A spacecraft turns itself by speeding up or slowing down heavy wheels, and each must store 12 N m s at 4,300 rpm. The wheel sits on a 9.98 mm shaft against a shoulder, which is the datum, and is driven by a 3 x 3 x 10 mm key with up to 0.25 N m. The shaft ends 13.8 mm above the shoulder, and an M4 screw in its end clamps the wheel down by a 15 mm washer. Below the shoulder a motor 58 mm across reaches up to within 10 mm of it, and optical speed sensors at 109 mm radius end 34.4 mm under it, looking up. The lid is 244.7 mm inside and stays at least 10 mm above the shoulder's level over the rim. The wheel needs marks for the sensors and a way to be balanced finely. Launch brings 6 g; four wheels are needed a year.

At 4,300 rpm, or 450 rad/s, 12 N m s takes 0.027 kg m². Mass works best far out, so nearly all of it is in a rim 230 mm across, 12 mm thick and 32 mm tall, which hangs down round the motor. In stainless steel that rim weighs 2.1 kg and gives 0.025 kg m²; six spokes add the rest. Aluminium in the same room would store only about 4 N m s.

The rim runs at 52 m/s, and its hoop stress is 8,000 x 52² = 22 MPa, so strength is no issue. The web is 4 mm thick at the rim and thickens toward the hub.

Twenty-four M3 holes in the rim's top take balancing screws. Under it, 24 drilled marks of 6 mm pass the sensors at 2.4 mm, and their conical floors turn the light aside. The spokes have holes to screw the wheel down for milling and a first balancing. The last is done on its own shaft with the lid off, as the 0.02 mm of play in the bore can shift its 2.8 kg by 0.01 mm, or 28 g mm.

Screws in the rim's top alone would balance the wheel in one plane only. A rim that leans by 0.01 mm across its 230 mm rocks the bearings with 0.12 N m at full speed, and they can't cure that. So the rim's outer face has 24 more M3 holes, 5 mm deep and 24 mm below the shoulder's level. The two rows of screws then work 21.5 mm apart, and 0.25 g in each, on opposite sides of the wheel, cures that lean. The low row takes set screws of 5 mm, sunk and held by thread lock, as full speed throws each outward with 5 N.

CAD program (CadQuery, mm):

```python
"""Flywheel. Z runs up along the shaft, and the shoulder lies at z = 62."""

import cadquery as cq

CLEAR = {3: 3.4, 4: 4.5, 5: 5.5, 6: 6.6}
PITCH = {3: 0.5, 4: 0.7, 5: 0.8, 6: 1, 16: 2}
RIM_D, RIM_BORE, RIM_Z, RIM_TOP, WEB, WEB_RISE, FLY_HUB_D, FLY_HUB_Z, FLY_TOP, FLY_BORE = 230, 206, 30, 62, 4, 10, 30, 62, 76, 10
SPOKES, SPOKE_W, WINDOW_R, WINDOW_CORNER, BALANCE_HOLES = 6, 18, (36, 101), 9, 24
SPEED_MARKS, MARK_D, MARK_DEPTH = 24, 6, 1.5  # under the rim, 2.4 above the speed sensors
LOW_BALANCE_Z = 38  # second row of balancing holes, in the rim's outer face
FLY_KEY = 3


def ring(tool, d, count, z=0):
    """Copies of the tool, evenly spaced on a circle of diameter d."""
    return (
        cq.Workplane("XY", origin=(0, 0, z))
        .polarArray(d / 2, 0, 360, count)
        .eachpoint(lambda loc: tool.val().moved(loc), True)
    )


def tapped(d, depth):
    """A blind tapped hole, down from the origin."""
    return (
        cq.Workplane("XY")
        .circle(d / 2)
        .extrude(-depth)
        .faces("<Z")
        .workplane()
        .circle((d - PITCH[d]) / 2)
        .extrude(3 * PITCH[d])
    )


def profile(outside, inside):
    """The closed half section (radius, z) of a turned piece. Both lists give (diameter, z) or (diameter, z, chamfer) with z rising."""
    loop = [*outside, *inside[::-1]]
    points, out = [cq.Vector(p[0] / 2, p[1]) for p in loop], []
    for k, p in enumerate(points):
        ends = [p + (q - p).normalized() * loop[k][2] for q in (points[k - 1], points[(k + 1) % len(points)])] if len(loop[k]) > 2 else [p]
        out += [(q.x, q.y) for q in ends]
    return out


FLY_KEYWAY = FLY_BORE / 2 + 1.4
FLYWHEEL = profile([(RIM_D, RIM_Z, 0.5), (RIM_D, RIM_TOP, 0.5), (RIM_BORE, RIM_TOP), (FLY_HUB_D + 10, RIM_TOP + WEB_RISE), (FLY_HUB_D, FLY_TOP)],
                   [(RIM_BORE, RIM_Z, 0.5), (RIM_BORE, RIM_TOP - WEB), (2 * WINDOW_R[0] - 8, FLY_HUB_Z), (FLY_BORE, FLY_HUB_Z, 0.3), (FLY_BORE, FLY_TOP, 0.3)])

balance_hole = tapped(3, 5)
balance = ring(balance_hole, (RIM_D + RIM_BORE) / 2, BALANCE_HOLES, RIM_TOP)
low_balance = ring(balance_hole.rotate((0, 0, 0), (0, 1, 0), 90), RIM_D, BALANCE_HOLES, LOW_BALANCE_Z)  # with the top row, they cure a rim that leans

# the drill's point turns the sensors' light aside
mark = (
    cq.Workplane("XZ")
    .polyline([(0, 0), (MARK_D / 2, 0), (MARK_D / 2, MARK_DEPTH), (0, MARK_DEPTH + 0.3 * MARK_D)])
    .close()
    .revolve(360, (0, 0, 0), (0, 1, 0))
)
marks = ring(mark, (RIM_D + RIM_BORE) / 2, SPEED_MARKS, RIM_Z)

# the wheel is screwed down by them for milling and balancing
spoke_hole = cq.Workplane("XY").circle(CLEAR[6] / 2).extrude(-(FLY_TOP - RIM_TOP + WEB))
spoke_holes = ring(spoke_hole, sum(WINDOW_R), SPOKES, FLY_TOP)

spokes = cq.Workplane("XY").polarArray(RIM_D / 2, 0, 360, SPOKES).box(RIM_D, SPOKE_W, 3 * FLY_TOP)
flywheel_windows = (
    cq.Workplane("XY")
    .circle(WINDOW_R[1])
    .circle(WINDOW_R[0])
    .extrude(FLY_TOP)
    .cut(spokes)
    .edges("|Z")
    .fillet(WINDOW_CORNER)
)

keyway = cq.Workplane("XY").box(FLY_KEY, FLY_KEYWAY, 400).translate((0, FLY_KEYWAY / 2, 0))

result = (
    cq.Workplane("XZ")
    .polyline(FLYWHEEL)
    .close()
    .revolve(360, (0, 0, 0), (0, 1, 0))
    .cut(balance)
    .cut(low_balance)
    .cut(marks)
    .cut(spoke_holes)
    .cut(flywheel_windows)
    .cut(keyway)
)
```
